One part is to carry and cool everything in a 1 kg cabinet drive without a fan, in air of 45 °C. 20,000 a year.

Origin: front lower left corner; x right, y back, z up, in mm. The case is 42 wide and 160 high; the panel is at y = 141. M3 seats, as (y,z):
- power board, x = 6.6: (27,24) (27,96) (27,140) (128,26) (128,140)
- control board, x = 34.7: (27,9) (27,84) (27,128) (76,93) (76,151)
- left cover, x = 4.6: (38,8.5) (92,8.5) (38,151.5) (66,151.5)
- inverter module, x = 13: (89.25,92) (130.75,92); rectifier: (105.85,30)
- thermistor, x = 23.5: (84,93)

Two M4 earth screws enter from y = 0 at (x,z) = (7.4,9) and (16.6,9). Capacitors 25 across stand at (66,34) and (66,67), up to x = 36.6. Both covers have 2 mm walls, and they meet at x = 12. The right cover, inside at x = 40, snaps on at top and foot at y = 30 and 90. Behind y = 100 it leaves you open to fingers.

So many seats at different heights, with fins, make this a die casting. In A380 it needs little machining: the two hot seats are milled, and the holes drilled and tapped.

A 4 mm plate at x = 16 stands between the boards. A window from y = 31 to 84 lets the capacitors through. Bosses rise from the plate to both boards and the left cover, with draft to either side.

Module and rectifier sit on pads on its left. Six fins on its right reach x = 39.5, as far as the cover allows. Their pitch is 41.5 / 5 = 8.3 mm, so the first, third and last stand right behind the three screws, where bosses give the threads depth. The first fin runs from z = 4 to 156 and keeps fingers from the window and the control board. The plate itself keeps them from the power board: its foot runs straight back at z = 2.3, and between its left face at x = 14 and the edge of the left cover's floor at x = 12 it leaves a slit of only 2 mm. That floor stays at z = 2, so a foot that climbed to z = 15 behind y = 98 would let a fingertip in under the plate, through a gap up to 13 mm high, toward live parts.

A 4 mm back plate hangs on the panel by two 5 mm holes on a diagonal. An arm at the foot carries the earth lug, 6 mm thick. Barbs 0.9 mm high catch the cover. Cooling without a fan needs a heat run.

The model, in CadQuery:

```python
"""Narrow heat sink."""

from math import radians, tan
import cadquery as cq

M3, PITCH = 3, 0.5
STOCK = 0.5  # on cast faces that are machined
DRAFT_OUT = 1.5
DRAFT_IN = 3
PCB = 1.6
SHORT_THREAD, EARTH_THREAD = 5.5, 6.5  # depths of M3 threads
NARROW = 42
DRIVE_H = 160
DRIVE_D = 141
BACK_T, MOUNT_D, MOUNT_EDGE = 4, 5, 5  # back plate and its two holes
FRAME_X, FRAME_T, FRAME_GAP = 16, 4, 2.3  # the chassis' mid plane, thickness, and distance from top and foot
FRAME_FRONT, WINDOW = 23, (31, 84, 13, 147)
BOSS_D, PAD_X = 7, 13
BARBS, BARB_W, BARB_H = (30, 90), 8, 0.9
FINS, FIN_T, FIN_SPAN = 6, 3, (16, 150)
GUARD_FIN = (4, 156)  # the foremost fin keeps fingers from the window and the control board
FIN_TOP = 39.5
LUG, EARTH_SCREWS = (3.4, 20.6, 6, 15), ((7.4, 9), (16.6, 9))  # earth lug: from x, to x, thickness, top
POWER_X = 5
CONTROL_X = 34.7
POWER_SCREWS = ((27, 24), (27, 96), (27, 140), (128, 26), (128, 140))
CONTROL_SCREWS = ((27, 9), (27, 84), (27, 128), (76, 151), (76, 93))
COVER_SCREWS = ((38, 8.5), (92, 8.5), (38, 151.5), (66, 151.5))
COVER_BOSS = 4.6
MODULE_AT = (110, 92)
MODULE_SCREW = 20.75
FIN_PITCH = 2 * MODULE_SCREW / (FINS - 1)
FIN_Y = [MODULE_AT[0] - MODULE_SCREW + FIN_PITCH * k for k in range(FINS)]
BRIDGE_AT = (FIN_Y[2], 30)
SENSOR_AT, SENSOR_X = (84, 93), 23.5  # the heat sink's thermistor, at the module's end

LEFT = -1
RIGHT = 1


def tapped(at, way, depth):
    """A blind tapped hole along x: the thread at its major diameter, then the tap drill and its point."""
    drill, full = (M3 - PITCH) / 2, depth + 2 * PITCH
    return (
        cq.Workplane("XY", origin=at)
        .polyline([
            (0, 0),
            (0, M3 / 2),
            (way * depth, M3 / 2),
            (way * depth, drill),
            (way * full, drill),
            (way * (full + drill / tan(radians(70))), 0),
        ])
        .close()
        .revolve(360, (0, 0, 0), (1, 0, 0))
    )


def across(x):
    """Parallel to a drive's side: u to the back, v up."""
    return cq.Workplane("YZ", origin=(x, 0, 0))


def facing(y):
    """Parallel to a drive's front: u across, v up, its normal toward the viewer."""
    return cq.Workplane("XZ", origin=(0, y, 0))


def block(u0, u1, v0, v1, radius):
    return (
        cq.Sketch()
        .push([((u0 + u1) / 2, (v0 + v1) / 2)])
        .rect(u1 - u0, v1 - v0)
        .reset()
        .vertices()
        .fillet(radius)
        .reset()
    )


def bosses(places, d, start, end, taper):
    return across(start).pushPoints(places).circle(d / 2).extrude(end - start, taper=taper)


def module_screws():
    return [(MODULE_AT[0] + way * MODULE_SCREW, MODULE_AT[1]) for way in (-1, 1)]


def pads():
    """The raised seats of the module and the bridge, which end over 3 mm short of their leads: from y, to y, from z, to z."""
    (y, z), (u, v) = MODULE_AT, BRIDGE_AT
    return [(y - 24, y + 24, z - 9, z + 9), (u - 12, u + 12, v - 7.5, v + 9.5)]


def fins():
    spans = []
    for k, y in enumerate(FIN_Y):
        low, high = FIN_SPAN if k else GUARD_FIN
        spans.append((y - FIN_T / 2, y + FIN_T / 2, low, high))
    return spans


def window_plan(grow):
    """The window, larger all round by its draft."""
    (y0, y1, z0, z1), (y, z) = WINDOW, CONTROL_SCREWS[-1]
    y0, y1, z0, z1 = y0 - grow, y1 + grow, z0 - grow, z1 + grow
    tip, half = y - 4.5 + grow, 4.5 - grow
    return (
        cq.Sketch()
        .polygon([
            (y0, z0), (y1, z0), (y1, z - half), (tip, z - half),
            (tip, z + half), (y1, z + half), (y1, z1), (y0, z1), (y0, z0),
        ])
        .vertices("not (<X or >X)")
        .fillet(4 - grow)
        .reset()
        .vertices(">X and (not (<Y or >Y))")
        .fillet(2 + grow)
        .reset()
        .vertices("<Y or >Y")
        .fillet(3 + grow)
        .reset()
    )


def chassis_casting():
    left, right, plate = FRAME_X - FRAME_T / 2, FRAME_X + FRAME_T / 2, DRIVE_D - BACK_T
    x0, x1, lug_t, lug_top = LUG

    # the frame's foot runs straight back, to keep fingers from the power board
    rear = plate + 0.5
    window = (
        across(right)
        .placeSketch(window_plan(FRAME_T / 2 * tan(radians(DRAFT_IN))))
        .extrude(-FRAME_T / 2, taper=DRAFT_IN)
    )
    casting = (
        across(FRAME_X)
        .moveTo((FRAME_FRONT + rear) / 2, DRIVE_H / 2)
        .rect(rear - FRAME_FRONT, DRIVE_H - 2 * FRAME_GAP)
        .extrude(FRAME_T / 2, taper=2)
        .cut(window)
        .mirror("YZ", (FRAME_X, 0, 0), union=True)
    )

    # the earth lug on its arm
    arm_top = FRAME_GAP + 2.8
    for x in (x0, x1):
        casting = casting.union(
            across(FRAME_X)
            .moveTo(-1, FRAME_GAP)
            .lineTo(FRAME_FRONT + 3, FRAME_GAP)
            .lineTo(FRAME_FRONT + 3, arm_top)
            .lineTo(lug_t + 1, arm_top)
            .tangentArcPoint((lug_t, arm_top + 1), relative=False)
            .lineTo(lug_t, lug_top)
            .lineTo(-1, lug_top)
            .close()
            .extrude(x - FRAME_X, taper=1)
        )
    casting = casting.cut(facing(0).rect(100, 100).extrude(5))

    # back plate
    casting = casting.union(
        facing(plate).placeSketch(block(0, NARROW, 0, DRIVE_H, 2)).extrude(-BACK_T, taper=DRAFT_OUT)
    )
    casting = casting.union(
        cq.Workplane("XY")
        .polyline([(2, plate), (FRAME_X, plate - 0.6), (NARROW - 2, plate)])
        .close()
        .extrude(DRIVE_H)
    )

    # fins, with the bosses of the module's and the bridge's screws
    for fin in fins():
        casting = casting.union(
            across(right).placeSketch(block(*fin, 1.2)).extrude(FIN_TOP - right, taper=DRAFT_OUT)
        )
    casting = casting.union(bosses([*module_screws(), BRIDGE_AT], BOSS_D - 0.5, right, right + 5, DRAFT_IN))
    for pad in pads():
        casting = casting.union(
            across(left).placeSketch(block(*pad, 2)).extrude(PAD_X - STOCK - left, taper=DRAFT_IN)
        )
    casting = (
        casting
        .union(bosses(POWER_SCREWS, BOSS_D, left, POWER_X + PCB, 2))
        .union(bosses(COVER_SCREWS, BOSS_D, left, COVER_BOSS, 2))
        .union(bosses(CONTROL_SCREWS, BOSS_D, right, CONTROL_X, DRAFT_OUT))
        .union(bosses([SENSOR_AT], BOSS_D, right, SENSOR_X, DRAFT_IN))
    )

    # barbs for the right cover
    for y in BARBS:
        for z, way in ((FRAME_GAP, -1), (DRIVE_H - FRAME_GAP, 1)):
            barb = [
                (FRAME_X, z - way),
                (FRAME_X, z + way * BARB_H),
                (FRAME_X + 0.4, z + way * (BARB_H - 0.05)),
                (right, z - way * 0.1),
                (right, z - way),
            ]
            casting = casting.union(facing(y - BARB_W / 2).polyline(barb).close().extrude(-BARB_W))
    return casting


def chassis_threads():
    """Each blind M3 thread: its mouth, its way and its depth."""
    return [
        *(((PAD_X, y, z), RIGHT, SHORT_THREAD) for y, z in (*module_screws(), BRIDGE_AT)),
        *(((POWER_X + PCB, y, z), RIGHT, SHORT_THREAD) for y, z in POWER_SCREWS),
        *(((COVER_BOSS, y, z), RIGHT, SHORT_THREAD) for y, z in COVER_SCREWS),
        *(((CONTROL_X, y, z), LEFT, SHORT_THREAD) for y, z in CONTROL_SCREWS),
        ((SENSOR_X, *SENSOR_AT), LEFT, EARTH_THREAD),
    ]


def chassis():
    part = chassis_casting()
    for y0, y1, z0, z1 in pads():
        part = part.cut(
            across(PAD_X).moveTo((y0 + y1) / 2, (z0 + z1) / 2).rect(y1 - y0, z1 - z0).extrude(-1)
        )
    for mouth, way, depth in chassis_threads():
        part = part.cut(tapped(mouth, way, depth))
    mounting_holes = [(MOUNT_EDGE, DRIVE_H - MOUNT_EDGE), (NARROW - MOUNT_EDGE, MOUNT_EDGE)]
    return (
        part
        .cut(facing(0).pushPoints(EARTH_SCREWS).circle(4 / 2).extrude(-LUG[2]))
        .cut(facing(DRIVE_D).pushPoints(mounting_holes).circle(MOUNT_D / 2).extrude(BACK_T + 1))
    )


result = chassis()
```
